Background: the second reduction of a micro servo's train needs a large gear, fixed to a hardened steel pinion that serves as its hub.

- Driven by an 8-tooth steel pinion: module 0.3, 20 degrees, shift +0.5, centre distance 5.7 mm, ratio 3.75 : 1.
- Sits on a plain round spigot of 2.525 mm, against a shoulder at the spigot's upper end, and must not slip.
- Torque 0.042 N m at stall, in both directions; about 2,600 rpm.
- Height free between the wheels below and above: 1.45 mm. The gear can rock on its axle by about 0.1 mm at the rim.
- The housing leaves a radius of 4.8 mm.
- Greased; 30,000 a year.

The ratio sets 30 teeth, and a shift of -0.5 matches the pinion's +0.5 at 5.7 mm. The tips then reach a radius of 4.65, inside the 4.8 that the housing leaves.

The load is small: 0.042 N m at the 4.5 mm pitch radius is 9.3 N. With a face of 0.9 mm and a form factor of about 0.3, bending is 9.3 / (0.9 x 0.3 x 0.3) = 115 MPa. Brass C360 carries that, turns and hobs easily, and runs well against hardened steel.

The 0.9 face also leaves 0.55 mm of the free height for gaps above and below, against 0.1 of rocking. The wheel is a flat disc, so the hob runs straight through. Its bore is 2.5, which gives a 0.025 press, with a 0.1 chamfer at the shoulder end to lead the spigot in.

The model, in CadQuery:

```python
"""Second wheel."""

import math
import cadquery as cq

MODULE = 0.3
FIRST_TEETH = 8
PAIR_TEETH = 38
SECOND_WHEEL_TEETH = PAIR_TEETH - FIRST_TEETH
SHIFT = 0.5                                         # pinions plus, wheels minus
BACKLASH = 0.006
TOPPING = 0.05                                      # taken off the pinions' tips, to leave a land
GEAR_CHAMFER = 0.1
SECOND_BORE = 2.5
SECOND_FACE = 0.9


def polar(r, degrees):
    return r * math.cos(math.radians(degrees)), r * math.sin(math.radians(degrees))


def tip_diameter(teeth, shift):
    return MODULE * (teeth + 2 + 2 * shift) - 2 * TOPPING * (shift > 0)


def root_diameter(teeth, shift):
    return MODULE * (teeth - 2.5 + 2 * shift)


def tooth_form(teeth, shift, backlash=BACKLASH):
    """Outline of 20 degree involute teeth with round roots, one of them on +X."""
    pressure, pitch, step = math.radians(20), MODULE * teeth / 2, 360 / teeth
    base, tip, root = pitch * math.cos(pressure), tip_diameter(teeth, shift) / 2, root_diameter(teeth, shift) / 2
    thickness = MODULE * (math.pi / 2 + 2 * shift * math.tan(pressure)) - backlash
    involute = lambda a: math.tan(a) - a
    half = lambda r: math.degrees(thickness / (2 * pitch) + involute(pressure) - involute(math.acos(min(base / r, 1))))
    flank = [base + (tip - base) * (k / 4) ** 2 for k in range(5)]
    form = cq.Workplane("XY").moveTo(*polar(base, -half(base)))
    for at in (k * step for k in range(teeth)):
        up = [polar(r, at - half(r)) for r in flank]
        down = [polar(r, at + half(r)) for r in reversed(flank)]
        form = (
            form
            .threePointArc(up[1], up[2])
            .threePointArc(up[3], up[4])
            .threePointArc(polar(tip, at), down[0])
            .threePointArc(down[1], down[2])
            .threePointArc(down[3], down[4])
            .threePointArc(polar(root, at + step / 2), polar(base, at + step - half(base)))
        )
    return form.close()


teeth = SECOND_WHEEL_TEETH
face = SECOND_FACE
bore = SECOND_BORE

gear = (
    tooth_form(teeth, -SHIFT)
    .extrude(face)
    .faces(">Z").workplane(origin=(0, 0, face))
    .hole(bore)
    .edges(cq.selectors.NearestToPointSelector((0, 0, face)))
    .chamfer(GEAR_CHAMFER)
)

result = gear
```
